The battery hatch of a survey drone is shut by a quarter turn, with two fingers and no tool. Design the piece that the fingers hold; it drives a cam inside the hatch. Measure from the hatch's outer face. The hatch has a round hole of 10.6 mm. The cam lies behind it, from 6.7 to 10.2 mm deep, and has a square hole of 7.3 mm. From the inside, a 2.9 mm tapping screw, 9.5 long, holds the cam on through a washer 0.8 thick and 9 across. If the battery leans on the hatch in a 3 g landing, the cam pulls inward with about 45 N at its tip, some 18 mm from the shaft's axis. The piece is outdoors, in rain and sun. Its position should show at a glance whether the hatch is shut. We need 120 a year.

Tab, shaft and square are one piece, so nothing can slip between finger and cam. I sinter it in PA12 and paint it.

The tab is 22 by 13 mm and stands 5.5 mm proud. Its long shape gives the fingers a lever and shows the latch's position. The outer edge is rounded to 1.5 mm.

A 10 mm shaft turns in the 10.6 mm hole and is 6.7 mm long, up to the cam's face. Beyond it a 7 mm square enters the cam. The square is 3.3 mm long against the cam's 3.5, so the washer clamps the cam and not the shaft's end.

The screw cuts its thread in a blind 2.3 mm hole, 10 mm deep, which stops level with the hatch's face and keeps the tab closed to rain. The screw reaches 8.5 mm into it, about 6 mm of that with full thread behind its point. The cam's 45 N acts 18 mm off the axis and pries against the shaft's shoulder, about 4 mm out on the other side, so it pulls the screw with 45 × (18 + 4) / 4 = about 250 N. That is 250 / (π × 2.9 × 6) = 4.6 MPa in shear, and sintered PA12 bears over 20.

The model, in CadQuery:

```python
"""Latch knob. The tail tab; z = 0 is the face that bears on the hatch."""

import cadquery as cq

TAIL_X = 129
LATCH_SHAFT = 10
LATCH_SQUARE = 7
TAB_WIDTH, TAB_HEIGHT, TAB_DEPTH = 22, 13, 5.5
CAM_X = 122.3
CAM_T = 3.5

reach = TAIL_X - CAM_X
knob = (
    cq.Workplane("XY")
    .rect(TAB_HEIGHT, TAB_WIDTH)
    .extrude(TAB_DEPTH)
    .edges("|Z")
    .fillet(3)
    .faces(">Z")
    .edges()
    .fillet(1.5)
    .faces("<Z")
    .workplane(origin=(0, 0, 0))
    .circle(LATCH_SHAFT / 2)
    .extrude(reach)
    .faces("<Z")
    .workplane(origin=(0, 0, 0))
    .rect(LATCH_SQUARE, LATCH_SQUARE)
    .extrude(CAM_T - 0.2)
    .faces("<Z")
    .workplane(origin=(0, 0, 0))
    .hole(2 * 1.15, 10)
)

result = knob
```
